The roller of a robot vacuum is pulled out by its owner to cut away hair, and must find its drive again by feel. This part sits on the end of the drive shaft and turns the roller. Distances run from the shaft's shoulder toward the roller.

- Shaft: steel, 4 mm, stepped down at the shoulder to a knurled 3.5 mm tip that is 7 mm long. A bearing ends 0.2 mm behind the shoulder and must not be rubbed.
- Roller: its PC-ABS end has a hexagonal socket, 10.5 mm across flats at the mouth, narrowing by 0.6° a side. It starts at 0.2 mm and ends at 10.2 mm.
- The roller slides on along the shaft, and may sit slightly askew.
- Torque: 0.05 N m running, 0.1 N m peak, at 1,200 rpm.
- It stays on the shaft for life.
- 60,000 a year.

Slack is wanted here, not precision. The hexagon measures 10 mm across flats at its free end, so it has roughly 0.4 mm of play in the socket and tolerates a roller that sits askew. A 0.6 mm chamfer on that end leads it in.

I mould it in acetal, which slides well on the PC-ABS socket and needs no grease where hair and dust collect. It is 6.4 mm long and narrows by 1° a side toward the shaft's shoulder, for release from the mould.

The bore is 3.45 mm, a press fit on the knurled tip. At 0.1 N m the knurl carries 0.1/0.00175 = 57 N round its edge, and 3.2 mm of plastic between bore and flats backs it. Pressed home, the dog stops on the shoulder, which keeps it 0.2 mm off the bearing. A small chamfer there starts the tip straight.

CAD program (CadQuery, mm):

```python
"""Drive dog. The shaft's shoulder is at z = -10.4, and the roller lies toward -z."""

import math
import cadquery as cq

CASE_T = 1.8
BUSH_L = 12
HUB_END = -16.8
BUSH_END = CASE_T - BUSH_L
AXLE_SHOULDER = BUSH_END - 0.2
TIP_D = 3.5
TIP_SEAT = TIP_D - 0.05
TIP_LEAD_IN = 0.12  # leaves a land for the shoulder; the tip has its own chamfer
DOG_AF = 10

dog = (
    cq.Workplane("XY", origin=(0, 0, HUB_END))
    .polygon(6, 2 * DOG_AF / math.sqrt(3))
    .extrude(AXLE_SHOULDER - HUB_END, taper=1)
    .faces("<Z")
    .edges()
    .chamfer(0.6)
    .faces(">Z")
    .workplane(origin=(0, 0, AXLE_SHOULDER))
    .hole(TIP_SEAT)
    .faces(">Z")
    .edges("%CIRCLE")
    .chamfer(TIP_LEAD_IN)
)

result = dog
```
